In a pool cleaner's suction tube, this upper housing shuts in the water chamber round a soft pulsing valve and ties the tube to the frame. All heights are from its lower end. It joins a lower housing whose bore, 15 mm deep, widens upward from 46.7 to 46.9 mm and has three windows of 3.6 x 2.6 mm a side, centred at 10 mm. The frame's collar offers a ledge at 100 mm, from 55.2 to 60.6 mm in diameter, between two flats 56.1 mm apart; the tube enters past these flats and must stop after a 50 degree turn, clockwise from above, with the windows then facing 42 degrees anticlockwise of the flats. A sealing washer lands at 102 mm, outside a 51.5 mm circle, and is clamped from above. Within it a clip on the valve's pipe, 51.2 mm across, rests on the housing's top at 103.2 mm. The valve inside is 39 mm wide at 8 mm height. Bending reaches 14 N m at the joint when a hand leans on the body, and the valve jolts the tube with 60 N. Used in chlorinated water, 40,000 a year.

Two ears do the work at the top. They are 2 mm thick and 60.2 mm across, so they lie on the collar's ledge and are clamped there through the washer. One flank of each clears the collar's flats on the way in; the other meets them after 50 degrees and ends the turn.

Above the ears a pilot 51.2 mm across and 1.2 mm high centres the washer, which seals on the rim round it.

The lower end is a spigot that fills the 15 mm seat with about 0.12 mm a side for adhesive. Six barbs, 0.6 mm high, click into the windows, set the angle and hold the joint while it cures.

The barrel is 48 mm across with a wall of about 2.4 mm. At 14 N m that gives 14,000 / 3,700 = 4 MPa, low for ASA. The bore widens upward from 41.5 mm, which clears the valve and lets a single core leave from the top. Two mould halves form the outside.

CAD program (CadQuery, mm):

```python
"""Outlet housing."""

import math
import cadquery as cq

CATCH_PLAY = 0.2  # behind each barb
SEAT_STATION = 177
FLAT_R = 28.05
BULGE_R = 25.5
INLET_END_STATION = 92
WAIST_R, WAIST_END_STATION, SEAM_STATION, SEAM_DEPTH, HOUSING_TOP_R = 24, 130, 154, 0.5, 27
BARBS, BARB_STATION, BARB_PITCH, BARB_W, BARB_L, HOUSING_TURN = 3, 87, 7.5, 3.6, 2.6, 42
HOUSING_WALL = 2.4
JOINT_R = 23.3
JOINT_STATION = 77
BARB_H = 0.6
BAYONET_TURN, EAR_R, EAR_T = 50, 30.1, 2  # two ears lie on the collar's ledge, and end the turn against its flats
LOCATOR_R = 25.6
PILOT_H = 1.2
WASHER_STATION = SEAT_STATION + EAR_T
LOCATOR_STATION = WASHER_STATION + PILOT_H
HOUSING_BORE_R, HOUSING_RIM_R = HOUSING_TOP_R - HOUSING_WALL, FLAT_R - CATCH_PLAY


def polar(radius, degrees):
    return radius * math.cos(math.radians(degrees)), radius * math.sin(math.radians(degrees))


def revolved(points, origin=0):
    """The revolve about z of (radius, station) points; a third number rounds that corner. origin is the station of z = 0."""
    wire = cq.Wire.makePolygon([cq.Vector(p[0], 0, p[1] - origin) for p in points], close=True)
    for r, station, radius in (p for p in points if len(p) == 3):
        corner = cq.Vector(r, 0, station - origin)
        wire = wire.fillet2D(radius, [min(wire.Vertices(), key=lambda v: (v.Center() - corner).Length)])
    return cq.Workplane("XZ").newObject([wire]).toPending().revolve(360, (0, 0, 0), (0, 1, 0))


def make_outlet_housing():
    spigot_r, catch = JOINT_R - 0.05, BARB_STATION + BARB_L / 2 - CATCH_PLAY
    ramp, tip_r = catch - BARB_L + 2 * CATCH_PLAY, JOINT_R + BARB_H + 0.05
    barb_rows = (
        cq.Workplane("XY")
        .rarray(1, BARB_PITCH, 1, BARBS)
        .rect(2 * BULGE_R, BARB_W - 0.5)
        .extrude(INLET_END_STATION - JOINT_STATION)
    )
    barbs = revolved([(spigot_r - 1, ramp), (spigot_r, ramp), (tip_r, catch - 0.6), (tip_r, catch), (spigot_r - 1, catch)], JOINT_STATION).intersect(barb_rows)

    spigot = [(spigot_r - 0.6, JOINT_STATION), (spigot_r, JOINT_STATION + 1.2), (spigot_r + 0.1, INLET_END_STATION, 0.4), (BULGE_R - 1, INLET_END_STATION + 0.05)]
    seam_r = HOUSING_TOP_R - 0.7
    barrel = [(WAIST_R, INLET_END_STATION + 10), (WAIST_R, WAIST_END_STATION, 120), (seam_r, SEAM_STATION - 1), (seam_r - SEAM_DEPTH, SEAM_STATION - 0.3), (HOUSING_TOP_R - 0.2, SEAM_STATION + 0.3)]
    rim = [(HOUSING_TOP_R, WASHER_STATION), (LOCATOR_R, WASHER_STATION), (LOCATOR_R, LOCATOR_STATION - 0.3), (LOCATOR_R - 0.3, LOCATOR_STATION)]
    inside = [(HOUSING_BORE_R - 0.45, LOCATOR_STATION), (HOUSING_BORE_R - 0.7, SEAM_STATION + 4, 60), (WAIST_R - HOUSING_WALL + 0.1, WAIST_END_STATION, 120), (spigot_r - HOUSING_WALL - 0.1, JOINT_STATION)]
    housing = revolved(spigot + barrel + rim + inside, JOINT_STATION).union(barbs)

    # A rim with two ears; one flank of each passes the collar's flats on the way in, the other meets them at the end of the turn
    span = 180 - BAYONET_TURN
    flank = math.degrees(math.acos(HOUSING_RIM_R / EAR_R))  # each flank is tangent to the rim
    ears = cq.Workplane("XY", origin=(0, 0, SEAT_STATION - JOINT_STATION)).moveTo(*polar(HOUSING_RIM_R, -HOUSING_TURN))
    for start in (-HOUSING_TURN, 180 - HOUSING_TURN):
        ears = (
            ears.lineTo(*polar(EAR_R, start + flank))
            .threePointArc(polar(EAR_R, start + span / 2), polar(EAR_R, start + span - flank))
            .lineTo(*polar(HOUSING_RIM_R, start + span))
            .threePointArc(polar(HOUSING_RIM_R, start + (span + 180) / 2), polar(HOUSING_RIM_R, start + 180))
        )
    ears = ears.close().moveTo(0, 0).circle(HOUSING_TOP_R - 0.7).extrude(EAR_T)
    return housing.union(ears)


result = make_outlet_housing()
```
